The rear end of a firefighting robot's sheet-metal deck needs closing above two water inlets. Sizes are from the robot's centre line and the ground.

- The closing face is upright. It meets the flat roof at 485 high, 320 to either side, and the sloping side panels from there down to 475 out at 351 high. Nothing joins it below.
- The neighbouring panels are 2 mm steel and become one piece with it.
- Two hose couplings, 94 across where they pass the face, lie 162 to either side at 396 high.
- Fitters must lift the whole deck straight up with the couplings in place.
- It carries no load beyond handling, and sees spray and radiant heat.
- Yearly need: 100.

The neighbours fix the outline, a trapezium 134 high. What is left to choose is the sheet and the way past the couplings. I take 2 mm DC01 like the panels round it, so it welds to them without burning through. It is flat, so laser cutting finishes it.

Round holes would trap the couplings and stop the deck from lifting. I cut two slots 100 wide that end in a half circle at the couplings' height and run out through the lower edge. They leave 3 mm round the 94 couplings. A band 37 high remains above each slot, and 224 between them, which holds the sheet flat until it is welded.

The edges at the roof and side panels are drawn back by about 2 mm. The sheets then meet at their inner corners and leave an open groove for the weld outside.

CAD program (FreeCAD, mm):

```python
"""Tail."""

import math
import FreeCAD as App
import Part
from FreeCAD import Vector

PIPE_Z = 396
TEE_ARM = 86
BEND_R = 76
PIPE_X = TEE_ARM + BEND_R
DECK_X, DECK_T, DECK_Z = 475, 2, 485
TAIL_Y = 596
CREASE_KNEE, CREASE_TAIL_Z = (-124, 360), 351
RIDGE_END = (420, -91, 407)
SIDES = (1, -1)
SEAM = 0.04
SLOT_R, SLOT_LENGTH = 50, 100


def setback(angle):
    """Distance from the fold line to the edge of a sheet that is welded at this angle."""
    return SEAM + DECK_T * math.tan(angle / 2)


def slot(x, z):
    """An upright slot through the sheet, centred on x and z."""
    low, high = z - SLOT_LENGTH / 2, z + SLOT_LENGTH / 2
    a, b = Vector(x - SLOT_R, TAIL_Y, low), Vector(x + SLOT_R, TAIL_Y, low)
    c, d = Vector(x + SLOT_R, TAIL_Y, high), Vector(x - SLOT_R, TAIL_Y, high)
    outline = Part.Wire([
        Part.Arc(a, Vector(x, TAIL_Y, low - SLOT_R), b).toShape(),
        Part.LineSegment(b, c).toShape(),
        Part.Arc(c, Vector(x, TAIL_Y, high + SLOT_R), d).toShape(),
        Part.LineSegment(d, a).toShape(),
    ])
    return Part.Face(outline).extrude(Vector(0, -DECK_T, 0))


# The sloping ends follow the plane of the deck's shoulder
knee, crease_tail = Vector(DECK_X, *CREASE_KNEE), Vector(DECK_X, TAIL_Y, CREASE_TAIL_Z)
shoulder = (crease_tail - knee).cross(Vector(*RIDGE_END) - knee)
lean = shoulder.z / shoulder.x

top_z = DECK_Z - setback(math.pi / 2)
bottom_x = DECK_X - setback(shoulder.getAngle(Vector(0, 1, 0))) * math.hypot(1, lean)
top_x = bottom_x - lean * (top_z - CREASE_TAIL_Z)

corners = [
    Vector(-bottom_x, TAIL_Y, CREASE_TAIL_Z),
    Vector(bottom_x, TAIL_Y, CREASE_TAIL_Z),
    Vector(top_x, TAIL_Y, top_z),
    Vector(-top_x, TAIL_Y, top_z),
]
tail = Part.Face(Part.makePolygon(corners + corners[:1])).extrude(Vector(0, -DECK_T, 0))
tail = tail.cut([slot(s * PIPE_X, PIPE_Z - 50) for s in SIDES])

result = tail.removeSplitter()
Part.show(result)
```
